- Drives a rover's wheel axle at half the speed of a gearmotor's pinion, up to 190 rpm.
- Torque at the axle: 8.5 N m continuous, 22 N m for seconds.
- Datum: axle axis, at the clamping washer's face; z outboard.
- Pinion: 24 teeth, module 1, 20 degrees, 10 mm wide from z = -1 to 9, centred 36 mm away.
- The axle ends in a hexagon 12.92 mm across flats. A washer 18 mm across bears at z = 0, a shim 21 mm across at z = 11.5.
- A fixed plate ends at z = -1.5. A bearing housing begins at z = 10.5, with an opening 28 mm across.
- It enters with the axle through a 54 mm port and slides endways into the pinion, out of sight.
- Runs in grease. Annual quantity: 600.

Half speed from a 24-tooth pinion means 48 teeth, and the 50 mm tip circle passes the 54 mm port. The teeth are 9 mm wide and stop 1.5 mm short of the housing. A 24 mm hub carries on through the housing's opening to the shim, for 11.5 mm in all.

At 22 N m the tooth force is 22 / 0.024 = 917 N. Root stress is about 917 / (9 x 1 x 0.40) = 255 MPa. Contact pressure reaches about 1,200 MPa, too much for unhardened steel, so I choose 16MnCr5, hobbed and case-hardened.

The bore is broached to a 13 mm hexagon. It carries the torque without a keyway to weaken the hub, and the same form holds the blank for hobbing. Both ends of the teeth are chamfered to ease them into the pinion's gaps. The chamfers don't turn the gear, so where tooth meets tooth the axle is pushed lightly and turned by hand, by less than one tooth, until it slides in.

The model, in CadQuery:

```python
"""Axle gear."""

import math
import cadquery as cq

LEAD = 0.5  # lead-in chamfer
MODULE = 1
GEAR_TEETH = 48
BACKLASH = 0.06
GEAR_W = 9
GEAR_L = 11.5
GEAR_HUB_D = 24
TOOTH_LEAD = 0.8
GEAR_HEX = 13
HEX_PLAY = 0.08


def polar(r, angle):
    return r * math.cos(math.radians(angle)), r * math.sin(math.radians(angle))


def revolved(corners):
    """A round piece from its section through (r, z), revolved about z."""
    return cq.Workplane("XZ").polyline(corners).close().revolve(360, (0, 0, 0), (0, 1, 0))


def gear_outline(teeth):
    """20 degree involute teeth, the first on +x."""
    pitch_r = MODULE * teeth / 2
    base, root, tip = pitch_r * math.cos(math.radians(20)), pitch_r - 1.25 * MODULE, pitch_r + MODULE

    def involute(r):
        a = math.acos(min(base / r, 1))
        return math.degrees(math.tan(a) - a)

    def flank(k, side):
        half = 90 / teeth - math.degrees(BACKLASH / 2 / pitch_r) + involute(pitch_r)
        return [polar(r, 360 * k / teeth + side * (half - involute(r))) for r in (root, pitch_r, tip)]

    outline = cq.Workplane("XY").moveTo(*flank(0, -1)[0])
    for k in range(teeth):
        rising, falling = flank(k, -1), flank(k, 1)
        outline = (
            outline.threePointArc(rising[1], rising[2])
            .threePointArc(polar(tip, 360 * k / teeth), falling[2])
            .threePointArc(falling[1], falling[0])
            .threePointArc(polar(root, 360 * (k + 0.5) / teeth), flank((k + 1) % teeth, -1)[0])
        )
    return outline.close()


def chamfered_bore(d, length):
    return revolved([(0, 0), (d / 2 + LEAD, 0), (d / 2, LEAD), (d / 2, length - LEAD), (d / 2 + LEAD, length), (0, length)])


teeth = GEAR_TEETH
width = GEAR_W
length = GEAR_L
across = GEAR_HEX

tip = MODULE * (teeth + 2) / 2
gear = gear_outline(teeth).extrude(width)
for z, way in ((0, 1), (width, -1)):
    gear = gear.cut(revolved([(tip - TOOTH_LEAD, z), (tip + TOOTH_LEAD, z), (tip + TOOTH_LEAD, z + 2 * way * TOOTH_LEAD)]))
gear = gear.union(cq.Workplane("XY").circle(GEAR_HUB_D / 2).extrude(length))
gear = gear.cut(chamfered_bore(across - HEX_PLAY, length))
gear = gear.cut(cq.Workplane("XY").polygon(6, across / math.cos(math.radians(30))).extrude(length))

result = gear
```
